- Holds all sockets where a cabinet's leads plug into a robot track. It stands across a cable tray, under a lid.
- Datum: the face that the sockets seat on (x = 0, plugs toward +x), the tray's middle, and the tray's floor.
- Room: the lid's walls are at y = ±118.5 and its underside is 70 up.
- Tray floor: M6 screws at x = −30, y = ±100, and an M8 earth stud at x = −28, y = −36.
- To hold: two M40 × 1.5 sockets (nuts 46 across flats), one M25 × 1.5 (30), five M16 × 1.5 (19), and an M8 terminal for the 10 mm² earth lead. Places are free.
- Fault current passes from terminal to stud through this part.
- Pulling a plug: 200 N.
- 40 needed each year, indoors, dusty.

Fitting nine connections into 237 × 70 is the task. An M40 nut is 53 mm across its corners, so the two large sockets go to the outer ends, at y = −89 and 86, 38 up. Between them the small ones stand in two rows, 26 and 53 up. Those 27 mm clear the 22 mm corners of their nuts. The M25 socket takes the middle.

An angle folded from 4 mm S235 does it: a face 232 wide and 68 high, and a foot 45 deep behind it for the two screws and the earth stud. A 200 N pull in the upper row, 53 mm up, gives about 17 N/mm² at the fold, so the thickness has plenty in hand.

Paint would insulate the earth path, so the finish is zinc. The sockets' holes are laser cut 0.4 over their threads, before folding.

The part in CadQuery (millimetres):

```python
"""Connector plate."""

import cadquery as cq

PANEL_W = 232
PANEL_H = 68
PANEL_T = 4
PANEL_FOOT = 45
PANEL_SCREWS = (30, 200)
SOCKETS = {  # place across and up, thread x 1.5, bore for the plug, contacts, angle of the key: no plug fits another's socket
    "motor power": (-89, 38, 40, 36, 6, 90), "encoder": (-23, 53, 16, 12, 8, 90), "left switches": (-50, 26, 16, 12, 4, 90), "right switches": (-23, 26, 16, 12, 5, 270),
    "robot feedback": (10, 38, 25, 20, 17, 90), "air": (44, 53, 16, 10, 1, None), "pump": (44, 26, 16, 12, 4, 0), "robot power": (86, 38, 40, 36, 26, 180),
}
PE_TERMINAL = (-50, 53)
EARTH_STUD = (-28, -36)
CLEAR = {5: 5.5, 6: 6.6, 8: 9, 10: 11, 12: 13.5, 16: 17.5, 20: 22}
SHEET_HOLE = 7.5  # M6 through folded sheet


def socket_holes():
    return [(y, z, thread + 0.4) for y, z, thread, *_ in SOCKETS.values()] + [(*PE_TERMINAL, CLEAR[8])]


# folded sheet, inner bend radius equal to its thickness
plate = (
    cq.Workplane("XZ")
    .moveTo(-PANEL_FOOT, 0)
    .lineTo(-2 * PANEL_T, 0)
    .tangentArcPoint((2 * PANEL_T, 2 * PANEL_T))
    .lineTo(0, PANEL_H)
    .lineTo(-PANEL_T, PANEL_H)
    .lineTo(-PANEL_T, 2 * PANEL_T)
    .tangentArcPoint((-PANEL_T, -PANEL_T))
    .lineTo(-PANEL_FOOT, PANEL_T)
    .close()
    .extrude(PANEL_W / 2, both=True)
)

foot = cq.Workplane("XY", origin=(0, 0, PANEL_T))
plate = (
    plate.copyWorkplane(foot)
    .pushPoints([(-PANEL_SCREWS[0], side * PANEL_SCREWS[1] / 2) for side in (-1, 1)])
    .hole(SHEET_HOLE)
)
plate = plate.copyWorkplane(foot).pushPoints([EARTH_STUD]).hole(CLEAR[8])

for y, z, d in socket_holes():
    plate = plate.copyWorkplane(cq.Workplane("YZ")).pushPoints([(y, z)]).hole(d)

result = plate
```
